- Grips a drone's folded arm in its transport clip, without scratching or rattling.
- The clip's jaw is a 50 mm bore, 22 mm long, with a mouth 50 mm wide at one side. From the middle of its length the bore widens toward both ends by 0.7 degrees a side, for draft. The liner is glued into it. Datum: the bore's centre.
- The arm is a 40 mm carbon tube. It is pushed in through the mouth by hand, and its axis then crosses the bore's axis at the centre, at 18 degrees, leaning toward one side of the mouth.
- The liner alone holds the tube; the jaw must never touch it.
- Load: 80 N across the tube on a rough road.
- Sun, dust, farm sprays and washing. 2,400 a year.

The tube has to snap past something soft and then stay put, so the liner is moulded EPDM, which stands sun and water.

It fills the 50 mm bore and is 16 mm long. At its middle the bore is 40 mm, the tube's own size, with 5 mm of rubber round it. The tube lies at 18 degrees, so a straight bore would bind at its ends. This one flares both ways to 47.5 mm: 8 x tan 18° = 2.6 mm a side for the slope, and 1.1 more because the tube, cut on the slant, is 40 / cos 18° = 42.1 mm wide. So it just fits at the ends, without clearance, and squeezes the rubber at the middle by 1 mm a side, which stops rattling.

The lips reach 10 mm past the centre on the mouth's side and leave a gap of 37 mm. On the slant the tube is 42 mm wide there, so it spreads them by 2.5 mm each as it goes in, and they close behind it. The outside grows by 0.1 mm in radius toward the ends, as the jaw's bore does.

The lips by themselves can't hold 80 N toward the mouth. The tube squeezes the rubber by 1 mm a side where it sits, and by only 1.3 mm as it passes the lips, 7.6 mm further out, since they first give way by 1.2 mm to the mouth's straight walls. At some 100 N a side that holds about 2 x 100 x 0.3 / 7.6 = 8 N; the rest is friction, which wet and shaking take away. On one side the jaw's wall ends 6 mm past the centre, short of the lip's tip, so that lip holds even less, and a stiffer one would have nothing behind it.

So two straps, 4 mm thick, are moulded onto the tips of the lips. They stand out of the mouth while the tube goes in between them. Then the long one is drawn over the tube, and its hole buttons over a peg on the short one; 14 mm past the hole are left for the fingers. In flight it's buttoned too, so that it doesn't flap. The liner is glued in with the peg on the side where the jaw's wall is short. As far as the jaw reaches, the straps are only 12 mm wide: at their edge the slanting tube leaves them 25 - 21.1 - 6 x tan 18° = 2 mm to the wall, and at the full 16 mm it would leave 1.3. Farther out they are 20 mm wide, to make up for the 8 mm hole.

From tip to tip the way over the tube is about 52 mm, and the straps measure 47 mm with the button closed. In EPDM of 70 Shore A, at some 5 MPa, 12 x 4 mm stretched by 5 mm pulls with 5 x 48 x 5 / 47 = 26 N. The straps leave the lips at 27 degrees to the mouth's direction, so 80 N on the tube puts 80 / (2 x cos 27°) = 45 N in them, which stretches them by 45 x 47 / (5 x 48) = 8.8 mm. The tube then comes out by (8.8 - 5) / (2 x cos 27°) = 2.1 mm. Should the rubber lose all its first pull with time, it's 4.9 mm, still short of the 7.6 mm where the lips let go. The 45 N make about 1 MPa, and EPDM tears at some 10.

The mouth is as wide as the bore, so only the glue keeps the liner in the jaw. Over the round half, 3.14 x 25 x 16 = 1,257 mm², 80 N make 0.06 MPa. EPDM bonds badly as it comes from the mould, so it's roughened and primed first. These sums don't show how well the rubber peg keeps its strap in long shaking: the first mouldings must be shaken wet, with 80 N on the tube.

The part in CadQuery (millimetres):

```python
"""Clip liner."""

import math
import cadquery as cq

TUBE_D = 40
HINGE_ROLL = 25                  # the hinge pins lean: front arms fold back and up, rear arms forward and down
FOLD = math.degrees(math.atan2(1, -math.cos(math.radians(HINGE_ROLL))))      # a folded arm lies along the frame
CLIP_BORE = 50


def sin(a):
    return math.sin(math.radians(a))


def tan(a):
    return math.tan(math.radians(a))


def strap_plan(end):
    """A strap from its lip's tip to end: x out of the mouth, y along the bore."""
    half = [(9, STRAP_ROOT_W / 2), (18, STRAP_ROOT_W / 2), (22, STRAP_W / 2), (end, STRAP_W / 2)]
    return [*half, *((x, -y) for x, y in reversed(half))]


def strap(end, y):
    """A strap with a rounded end, from y toward -Y."""
    return (
        cq.Workplane("XZ", origin=(0, y, 0))
        .polyline(strap_plan(end)).close()
        .extrude(STRAP_T)
        .faces(">X").edges("|Y").fillet(6)
    )


STOWED_SLOPE = math.degrees(math.asin(sin(HINGE_ROLL) * sin(FOLD)))
LINER_L, LINER_LIP = 16, 37
STRAP_T, STRAP_W, STRAP_ROOT_W = 4, 20, 12      # two straps hold the tube on the road; they are narrow where they pass between tube and jaw
STRAP_IN, STRAP_OUT = LINER_LIP / 2 + 0.5, LINER_LIP / 2 + 0.5 + STRAP_T      # their faces, from the middle of the mouth
PEG_AT, HOLE_AT, PEG_D, PEG_HEAD = 30, 37, 8, (11, 3)      # the long strap buttons over the short one's peg, stretched by 5

waist = TUBE_D / 2
flare = waist + 1.1 + LINER_L / 2 * tan(STOWED_SLOPE)
liner = (
    cq.Workplane("XZ")
    .polyline([
        (CLIP_BORE / 2, 0), (CLIP_BORE / 2 + 0.1, LINER_L / 2), (flare, LINER_L / 2),
        (waist, 0), (flare, -LINER_L / 2), (CLIP_BORE / 2 + 0.1, -LINER_L / 2),
    ])
    .close()
    .revolve(360, (0, 0, 0), (0, 1, 0))
)
mouth = (
    cq.Workplane("XY")
    .polyline([
        (0, -LINER_LIP / 2), (10, -LINER_LIP / 2), (10.5, -CLIP_BORE / 2), (40, -CLIP_BORE / 2),
        (40, CLIP_BORE / 2), (10.5, CLIP_BORE / 2), (10, LINER_LIP / 2), (0, LINER_LIP / 2),
    ])
    .close()
    .extrude(LINER_L, both=True)
)
liner = liner.cut(mouth)
liner = liner.union(strap(HOLE_AT + 18, STRAP_OUT))      # long strap, on the side of the jaw's long wall
liner = liner.union(strap(PEG_AT + 8, -STRAP_IN))

neck = -STRAP_OUT - STRAP_T
peg = (
    cq.Workplane("XY", origin=(PEG_AT, 0, 0))
    .polyline([
        (0, 1 - STRAP_OUT), (PEG_D / 2, 1 - STRAP_OUT), (PEG_D / 2, neck), (PEG_HEAD[0] / 2, neck),
        ((PEG_D - 1) / 2, neck - PEG_HEAD[1]), (0, neck - PEG_HEAD[1]),
    ])
    .close()
    .revolve(360, (0, 0, 0), (0, 1, 0))
)
liner = liner.union(peg)

hole = cq.Workplane("XZ", origin=(HOLE_AT, STRAP_OUT + 1, 0)).circle(PEG_D / 2).extrude(STRAP_OUT + 1)
liner = liner.cut(hole)      # punched after moulding

result = liner
```
